A grab tine has a curved shell with a narrower box spine on its back. Design the piece that props the shell on the right of the spine.

- Shell: 20 mm thick and 195 mm wide to each side of the middle. The spine's wall stands at 80 mm, so 115 mm overhangs.
- Path along the shell's outer face: straight for 198 mm at the root, starting at a 10 mm end plate, then 126° round a 465 mm radius, then straight for 385 mm down to where the spine narrows.
- Scrap presses on the shell from inside and slides over its back from above. It must not lodge beside the spine.
- Shell and spine are weldable steel.
- Outdoors; 72 a year.

A strip set at a slope does two jobs: it props the overhang and lets scrap slide off. It is 10 mm S355, 80 mm wide, at 50° to the shell. Its foot stands 132 mm from the middle and its upper edge meets the spine 61 mm above the shell's back.

The shell's free overhang drops from 115 to about 63 mm. Under an even pressure its bending stress falls with the square of that, to less than a third. Together with shell and spine the strip also closes a triangular tube, which stiffens the tine in twist.

Round the arch a sloping strip is part of a cone, so it is cut as a developed cone and rolled in short steps. A straight run follows at each end: 385 mm down the leg and 198 mm up the root. No press tool is needed for this, which matters at 72 a year.

CAD program (build123d, mm):

```python
"""Right shoulder. The origin is the tine's pivot, in the middle of its width: x points outward, y up and z to the right."""

import math
from build123d import *

def sin(degrees):
    return math.sin(math.radians(degrees))


def cos(degrees):
    return math.cos(math.radians(degrees))


def polar(radius, degrees):
    return Vector(radius * cos(degrees), radius * sin(degrees))


PIVOT_Z = 900
FIT_UP = 0.15  # between welded plates that follow a cut or rolled edge
SHELL_T = 20
ARCH, ARCH_R, ROOT_SLOPE = Vector(830, -105), 445, 36
SIDE_OUTSIDE = 80
NOSE_Z = 410
SHOULDER_T = 10
SHOULDER_W = 80
SHOULDER_SLOPE = 50
SHOULDER_ROOT = 198
ALONG = polar(1, ROOT_SLOPE)
LEG_X = ARCH.X + ARCH_R
SEAT_H = SHELL_T + FIT_UP  # where the spine's plates stand, above the shell's inner face
NOSE_Y = NOSE_Z - PIVOT_Z
SHOULDER_FOOT = SIDE_OUTSIDE + FIT_UP + SHOULDER_W * cos(SHOULDER_SLOPE)


def outline(*points):
    """A sketch bounded by straight lines."""
    with BuildSketch() as sketch:
        with BuildLine():
            Polyline(*points, close=True)
        make_face()
    return sketch.sketch


hand = 1

foot, slope = Vector(SEAT_H, SHOULDER_FOOT), polar(1, SHOULDER_SLOPE - 90)
top, out = foot + slope * SHOULDER_W, polar(SHOULDER_T, SHOULDER_SLOPE)
leg = Plane((LEG_X, ARCH.Y, 0), x_dir=(1, 0, 0), z_dir=(0, -1, 0))
section = leg * outline(*[(p.X, hand * p.Y) for p in (foot, top, top + out, foot + out)])
arch = Axis(ARCH, (0, 0, 1))
with BuildPart() as part:
    extrude(section, ARCH.Y - NOSE_Y, dir=(0, -1, 0))
    revolve(section, arch, 90 + ROOT_SLOPE)
    extrude(section.rotate(arch, 90 + ROOT_SLOPE), SHOULDER_ROOT, dir=-ALONG)

result = part.part
```
